A robot's tilting wrist head hangs in a fork: a reducer carries and locates its left side, and this piece is the pivot on its right, with a belt shaft running through it that is 10 mm thick in its bearings and 12 mm between them. Along the pivot axis from the wrist centre, the head's face lies at 42 mm with a 30 mm bore behind it, the fork's support bearing (25 × 37 × 7 mm) stands at 64 to 71 mm and must be free to slide on the pivot, and the belt shaft's two bearings (10 × 19 × 5 mm) begin at 28 mm and end at 75 mm, with a 12 × 16 × 3 mm seal beside the inner one to keep gear grease from the belt. From 43.5 to 54 mm the fork leaves 66 mm across, the support carries up to 2.1 kN in sudden reversals, and 1,000 are made a year.

The end of the pivot has to house a bearing of the belt shaft, which leaves little metal. At the outer end there are only 3 mm between the 25 mm journal and the 19 mm bearing seat. Tempered 42CrMo4 suits such a thin wall, and its surface stands the sliding ring better than aluminium would.

A 30 mm spigot, 14 mm long, centres the piece in the head. A 54 mm flange, 5 mm thick, takes four M4 screws on a 43 mm circle. Beyond it a 28 mm neck ends at 63 mm, so the support bearing has 1 mm to slide and never fights the reducer on the other side.

The support load acts 20.5 mm from the flange. On the neck, 28 mm outside and 16 mm inside, that is 2,100 × 20.5 / 1,925 = 22 MPa.

Everything is turned about one axis: bearing seats at both ends, the seal's seat behind the inner bearing, and a narrow lip of 14 mm bore behind the seal.

The model, in build123d:

```python
"""Trunnion."""

import math
from typing import NamedTuple
from build123d import *

X, Y, Z, ORIGIN = Vector(1, 0, 0), Vector(0, 1, 0), Vector(0, 0, 1), Vector(0, 0, 0)
UP = (Align.CENTER, Align.CENTER, Align.MIN)


def aim(point, way, spin=0):
    """The place at point whose z runs along way."""
    way = Vector(way).normalized()
    lead = Y if abs(way.X) > 0.9 else X
    return Location(Plane(Vector(point), lead - way * lead.dot(way), way)) * Rot(0, 0, spin)


def spot(place, point=ORIGIN):
    return (place * Pos(Vector(point))).position


def heading(place, way=Z):
    return spot(place, way) - place.position


def polar(radius, angle):
    return radius * math.cos(math.radians(angle)), radius * math.sin(math.radians(angle))


def spaced(count, first=0):
    return [first + 360 * k / count for k in range(count)]


def circle(pitch_circle, angles, z=0):
    return [Vector(*polar(pitch_circle / 2, a), z) for a in angles]


PITCH = {3: 0.5, 4: 0.7, 5: 0.8, 6: 1, 8: 1.25, 10: 1.5, 12: 1.75, 16: 2}
TAP_DRILL = {3: 2.5, 4: 3.3, 5: 4.2, 6: 5, 8: 6.8, 10: 8.5, 12: 10.2, 16: 14}
CLEARANCE = {3: 3.4, 4: 4.5, 5: 5.5, 6: 6.6, 8: 9, 10: 11, 12: 13.5, 16: 17.5}
COUNTERBORE = {3: 6.5, 4: 8, 5: 10, 6: 11, 8: 15, 10: 18, 12: 20}
FIT = 0.04
PRESS = 0.02
SNUG = 0.01


class Bolts(NamedTuple):
    """A group of screws. Their threads begin at the points, and their heads bear grip further along way."""
    points: list
    way: Vector
    size: int
    length: float
    grip: float
    sunk: float = 0  # depth of the counterbores
    through: float = 0  # thickness of a wall that is tapped through

    def moved(self, place):
        return self._replace(points=[spot(place, p) for p in self.points], way=heading(place, self.way))

    def only(self, keep, packing=0):
        """Some of the screws, longer by what they clamp besides."""
        return self._replace(points=[self.points[k] for k in keep], length=self.length + packing, grip=self.grip + packing)

    @property
    def thread(self):
        return self.through or self.length - self.grip + 2 * PITCH[self.size]

    @property
    def drilled(self):
        return self.through or self.thread + 2.5 * PITCH[self.size]


class Turned(NamedTuple):
    """A round piece along z from start: its outside and inside as (diameter, up to z)."""
    start: float
    outside: tuple
    inside: tuple = ()
    edge: float = 0.5

    @property
    def end(self):
        return self.outside[-1][1]

    def contour(self, inner=False):
        """Radius and z along the outside or the bore, with every outer corner chamfered."""
        steps, metal = (self.inside, 1) if inner else (self.outside, -1)
        points, z0 = [], self.start
        for k, (d, z1) in enumerate(steps):
            ends = []
            for z, lead, other in ((z0, 1, k - 1), (z1, -1, k + 1)):
                drop = metal * (steps[other][0] - d) / 2 if 0 <= other < len(steps) else 3 * self.edge
                c = min(self.edge, max(round(drop / 3, 1), 0.2)) if drop > 0.3 and d else 0
                ends += [(d / 2 + metal * c, z), (d / 2, z + lead * c)][::lead] if c else [(d / 2, z)]
            points, z0 = points + ends, z1
        return points


KEY = {10: (3, 3, 1.8), 12: (4, 4, 2.5), 14: (5, 5, 3), 19: (6, 6, 3.5), 20: (5, 3, 1.7), 30: (5, 3, 1.7)}  # DIN 6885 by shaft, the low form on tubes: width, height, depth in the shaft
SPRING_PIN = (2.5, 16)
BEARING = {"6800": (10, 19, 5), "6000": (10, 26, 8), "6001": (12, 28, 8), "6804": (20, 32, 7), "6805": (25, 37, 7)}  # all sealed on both sides, with clearance C3
END_FLOAT = 1
HEAD_HALF = 42
BEVEL_BACK = 28
SLEEVE_END = 75
SLEEVE_SEAL, TRUNNION_SEAL = (12, 22, 7), (12, 16, 3)
SLEEVE_SEAL_AT, TRUNNION_SEAL_AT = (BEVEL_BACK + BEARING[k][2] + 1 for k in ("6000", "6800"))
BEARING_BORES = {k: ((outside - SNUG, BEVEL_BACK + wide), (seal, seal_at + seal_wide), (bore + 2, seal_at + seal_wide + 2), (outside - 3, SLEEVE_END - wide), (outside - SNUG, SLEEVE_END))
                 for k, (bore, seal, seal_wide), seal_at in (("6000", SLEEVE_SEAL, SLEEVE_SEAL_AT), ("6800", TRUNNION_SEAL, TRUNNION_SEAL_AT)) for _, outside, wide in [BEARING[k]]}
SUPPORT_AT = 64  # the A5 reducer locates the head, so the support bearing's inner ring slides on the trunnion, clear of its shoulder
TRUNNION = Turned(BEVEL_BACK, ((30 - FIT, HEAD_HALF), (54, HEAD_HALF + 5), (28, SUPPORT_AT - END_FLOAT), (25 - PRESS, SLEEVE_END)), BEARING_BORES["6800"], 0.3)
TRUNNION_BOLTS = Bolts(circle(43, spaced(4, 45), HEAD_HALF), Z, 4, 12, 5)


def rods(places, diameter, start, end, mode=Mode.ADD):
    """Cylinders from start to end along the z of each place."""
    with Locations([(p if isinstance(p, Location) else Pos(Vector(p))) * Pos(0, 0, min(start, end)) for p in places]):
        Cylinder(diameter / 2, abs(end - start), align=UP, mode=mode)


def holes(places, diameter, start, end):
    rods(places, diameter, start, end, Mode.SUBTRACT)


def spin(outline, mode=Mode.ADD, places=(Location(),)):
    """Revolves an outline of (radius, z) about the z of each place."""
    outline = [p for p, q in zip(outline, [*outline[1:], outline[0]]) if math.dist(p, q) > 1e-6]
    solid = Solid.revolve(Face(Wire.make_polygon([(r, 0, z) for r, z in outline])), 360, Axis.Z)
    with Locations(list(places)):
        add(solid, mode=mode)


def turn(piece):
    spin(piece.contour() + (piece.contour(True)[::-1] or [(0, piece.end), (0, piece.start)]))


def clear(*groups):
    """Clearance holes, with their counterbores."""
    for b in groups:
        r, wide = CLEARANCE[b.size] / 2, COUNTERBORE[b.size] / 2 if b.sunk else CLEARANCE[b.size] / 2
        top = b.grip + b.sunk + 1
        spin([(0, -1), (r, -1), (r, b.grip), (wide, b.grip), (wide, top), (0, top)], Mode.SUBTRACT, [aim(p, b.way) for p in b.points])


def tap(*groups):
    for b in groups:
        r, core = b.size / 2, TAP_DRILL[b.size] / 2
        floor = [(0, -b.through - 1), (r, -b.through - 1)] if b.through else [(0, -b.drilled), (core, -b.drilled), (core, -b.thread), (r, -b.thread)]
        spin([*floor, (r, 1), (0, 1)], Mode.SUBTRACT, [aim(p, b.way) for p in b.points])


def keyway_depth(shaft):
    _, high, sunk = KEY[shaft]
    return shaft / 2 + high - sunk + 0.2


def keyway(shaft, start, end):
    """A hub's keyway, toward +x."""
    with Locations((0, 0, start)):
        Box(keyway_depth(shaft), KEY[shaft][0], end - start, align=(Align.MIN, Align.CENTER, Align.MIN), mode=Mode.SUBTRACT)


def key(shaft, z, length, mode=Mode.ADD):
    """A round-ended key on a shaft's +x side, or the seat for it."""
    wide, high, sunk = KEY[shaft]
    play = 0 if mode == Mode.SUBTRACT else PRESS
    with BuildSketch(Plane((shaft / 2 - sunk, 0, z), Z, X)) as outline:
        SlotOverall(length - play, wide - play)
    extrude(outline.sketch, high, mode=mode)


def pin_holes(*levels):
    """For spring pins, along y."""
    holes([aim((0, 0, z), Y) for z in levels], SPRING_PIN[0], -SPRING_PIN[1], SPRING_PIN[1])


def tooth_flank(module, teeth, backlash, steps=3):
    """Radius and half angle along an involute tooth of 20 degrees, from root to tip."""
    pitch, pressure = module * teeth / 2, math.radians(20)
    base, root, tip = pitch * math.cos(pressure), pitch - 1.25 * module, pitch + module
    roll = lambda r: math.tan(a := math.acos(min(base / r, 1))) - a
    half = (math.pi * module / 2 - backlash) / (2 * pitch) + roll(pitch)
    low = max(root, base)
    return [(r, half - roll(r)) for r in ([root] if root < base else []) + [low + (tip - 0.02 - low) * (k / (steps - 1)) ** 1.2 for k in range(steps)]]


def cut_teeth(gear):
    """Cuts the gaps of a spur gear; a tooth stands on +x."""
    flank, step = tooth_flank(gear.module, gear.teeth, gear.backlash), 2 * math.pi / gear.teeth
    edges, side = [], lambda at, way: [Vector(r * math.cos(at + way * a), r * math.sin(at + way * a)) for r, a in flank]
    for at in (k * step for k in range(gear.teeth)):
        rising, falling = side(at, -1), side(at, 1)
        beyond = Vector(*polar(gear.tip / 2 + 0.3, math.degrees(at)))
        edges += [Edge.make_line(falling[0], side(at + step, -1)[0])]
        for points in (rising, falling):
            edges += [Edge.make_three_point_arc(*points[-3:]), Edge.make_line(points[-1], beyond)] + [Edge.make_line(*points[:2])] * (len(points) > 3)
    gaps = Face(Wire.make_circle(gear.tip / 2 + 2), [Wire(edges)])
    add(Solid.extrude(Pos(0, 0, gear.start - 0.01) * gaps, Z * (gear.end - gear.start + 0.02)), mode=Mode.SUBTRACT)


piece = TRUNNION
cleared = [TRUNNION_BOLTS]
tapped = ()
gear = None
keyed = None
key_seats = ()
pinned = ()

with BuildPart() as part:
    turn(piece)
    for seat in key_seats:
        key(*seat, Mode.SUBTRACT)
    if pinned:
        pin_holes(*pinned)
    clear(*cleared)
    tap(*tapped)
    if gear:
        cut_teeth(gear)
    if keyed:
        keyway(keyed, piece.start, piece.end)

result = part.part
```
